- Left upright of a welded hoop that stands on a robot's deck and carries its screen.
- Datum: deck surface, centre of the upright.
- Top: meets a curved corner piece 530 mm above the deck; the hoop's top edge is at 570 mm.
- Foot: a cross rail, 30 mm deep and 20 mm high, joins its inner side on the deck.
- Outside: a 2 mm bracing plate lies flat against it, with M4 screws 16 and 79 mm above the deck, 7 mm behind the centre. The inside can't be reached once the hoop is welded.
- Load: staff push the hoop's top with up to 200 N fore and aft. The two legs must take it alone, though a middle post helps them.
- Room: 45 mm across the robot, 35 mm fore and aft.
- Indoors, wiped with disinfectant. One per robot, 1,000 a year.

Stock tube suits a straight, welded upright: sawn to 530 mm, drilled, and coated once the hoop is complete. The section is 40 × 30 × 2 mm in S235, with the 30 mm side fore and aft to match the cross rail.

Half the push is 100 N at 570 mm, or 57 N m at the deck. The section modulus in that direction is about 2,390 mm³, so the stress is 24 MPa. The 2 mm wall is therefore chosen for welding and for holding threads, not for strength.

The bracing plate needs threads in a closed tube. Two 6 mm holes in the outer wall, countersunk to 7 mm, take blind rivet nuts, which are set from outside and sit flush, so the plate lies flat.

The model, in CadQuery:

```python
"""Left leg."""

import cadquery as cq

RIVET_NUT_HOLE = 6
RIVET_NUT_HEAD = 7
HALF_L = 270
DECK_Z = 360
GUSSET_LEG_SCREWS = [(262, 376), (262, 439)]
TUBE_W, TUBE_D, TUBE_WALL, TUBE_R = 40, 30, 2, 3
HOOP_Y, HOOP_Z = HALF_L - TUBE_D / 2, 930
HOOP_KNEE = HOOP_Z - TUBE_W


def shifted(spots, by):
    return [(x + by[0], y + by[1]) for x, y in spots]


def tube(wide, high, length):
    """A length of rectangular steel tube, standing on the XY plane."""
    outside = cq.Workplane("XY").rect(wide, high).extrude(length).edges("|Z").fillet(TUBE_R)
    inside = (
        cq.Workplane("XY")
        .rect(wide - 2 * TUBE_WALL, high - 2 * TUBE_WALL)
        .extrude(length)
        .edges("|Z")
        .fillet(TUBE_R - TUBE_WALL)
    )
    return outside.cut(inside)


LEG_L = HOOP_KNEE - DECK_Z
LEG_NUTS = shifted(GUSSET_LEG_SCREWS, (-HOOP_Y, -DECK_Z))


def make_right_leg():
    return (
        tube(TUBE_W, TUBE_D, LEG_L)
        .copyWorkplane(cq.Workplane("YZ", origin=(TUBE_W / 2, 0, 0)))
        .pushPoints(LEG_NUTS)
        .cskHole(RIVET_NUT_HOLE, RIVET_NUT_HEAD, 90, depth=5)
    )


result = make_right_leg().mirror("YZ")
```
